A cam shaft charges a breaker's closing spring in one turn and is then caught by a pawl. The pawl needs something on the cam to catch. Distances are along the shaft from the cam's inner face.

- Cam: hardened steel, 6 mm thick. The part sits 29 mm from the shaft's axis, in a hole that will be finished to suit it, and stays flush with the inner face.
- Pawl: a flat hardened face, from 9 to 14 mm. It stands aslant, so its push passes the shaft's axis at 18.3 mm, not at 29 mm.
- A frame plate begins at 15 mm; the part passes it every turn.
- Load: 3,000 N across the part. A hand lever turns the same shaft; pulled with 250 N at 200 mm when the spring is already charged, it gives 50 N m (2,730 N at 18.3 mm), and the charged spring adds about 240 N. The motor can reach 20 N m, which with the spring makes about 1,330 N.
- The pawl strikes once a cycle and slides off under load, for 10,000 cycles.
- 3,000 a year.

A plain round pin is enough: 8 mm in diameter and 14 mm long. It fills the cam's thickness, crosses the 3 mm gap and covers the width of the pawl but for its own 0.4 mm chamfer, ending 1 mm short of the frame plate.

The pawl pushes on average 5.3 mm outside the cam, so bending is 3,000 × 5.3 / 50 mm³, about 320 MPa. Surface pressure decides the material. A flat face that bears over 4.6 mm against this radius gives some 2,450 MPa, which would dent soft steel but not a hardened case. The pin is therefore turned from 16MnCr5, case-hardened and ground; its core stays tough against the blows.

It is ground to 8.02 mm for a press fit in an 8 mm hole, so it needs no head or clip. Small chamfers at both ends help it in.

CAD program (OpenSCAD, mm):

```openscad
// Stop pin.

$fn = 96;

TIGHT = 0.04;
PAWL_T = 5;
PAWL_S = 32;
CAM_S = 23;
STOP_PIN_D = 8;

// A land of diameter d from start to end, with both ends chamfered.
module turned(start, d, end, chamfer = 0.4) {
    r = d / 2;
    rotate_extrude()
        polygon([
            [0, start],
            [r - chamfer, start],
            [r, start + chamfer],
            [r, end - chamfer],
            [r - chamfer, end],
            [0, end]
        ]);
}

turned(0, STOP_PIN_D + TIGHT / 2, PAWL_S + PAWL_T - CAM_S);
```
